A robot catches a floating object by lowering a pin into a port on it. This is the pin's end, which turns freely so that no twist is passed on.
- Port: 12.2 mm bore, entered from above. The approach may be up to 3 mm off centre.
- It hangs on a ball bearing, 4 x 9 x 4 mm, whose outer ring is bonded into it. The inner ring and its spindle end level with the bearing's lower face and must not rub.
- At most 13 mm of the pin's end enters the port.
- Side force about 1 N in use. If the port is missed, 23 N upward. A proof load pulls 49 N downward.
- Repeated contact with metal ports, indoors, no lubrication.
- Six a year.

The port gives the outside: 12 mm, with 0.1 mm of play each side. A 45 degree cone, 3 mm high, narrows the end to 6 mm, so an approach 3 mm off centre still slides in.

Stainless steel suits a bare surface that rubs in ports, and 303 turns cleanly. The part comes from bar with the bearing's seat cut first; the cone follows in a collet.

The seat is 9.03 mm across and 4 mm deep, which leaves room for the bond and a wall of about 1.5 mm. Below it, a 7.6 mm relief goes 1.5 mm deeper. The outer ring rests on the remaining ledge and takes the 23 N of a missed port, while the inner ring and spindle turn clear. The 49 N pull puts about 0.4 MPa on the bond.

At 10 mm long, the tip enters the port completely.

The model, in FreeCAD:

```python
"""Tip."""

import FreeCAD as App
import Part
from FreeCAD import Vector

B684 = (4, 9, 4)
BOND = 0.03  # play for retaining compound
TIP_D, TIP_H = 12, 10  # enters the target's 12.2 port


def drill(shape, d, depth, lead=0):
    shape = shape.cut(Part.makeCylinder(d / 2, depth, Vector(0, 0, -depth)))
    if lead:
        shape = shape.cut(Part.makeCone(d / 2, d / 2 + lead, lead, Vector(0, 0, -lead)))
    return shape


r = TIP_D / 2
nose = Part.makeCone(r - 3, r, 3, Vector(0, 0, -TIP_H))
tip = Part.makeCylinder(r, TIP_H - 3, Vector(0, 0, 3 - TIP_H)).fuse(nose).removeSplitter()
tip = drill(tip, B684[1] + BOND, B684[2], 0.3)
tip = drill(tip, B684[1] - 1.4, B684[2] + 1.5)

result = tip
Part.show(result)
```
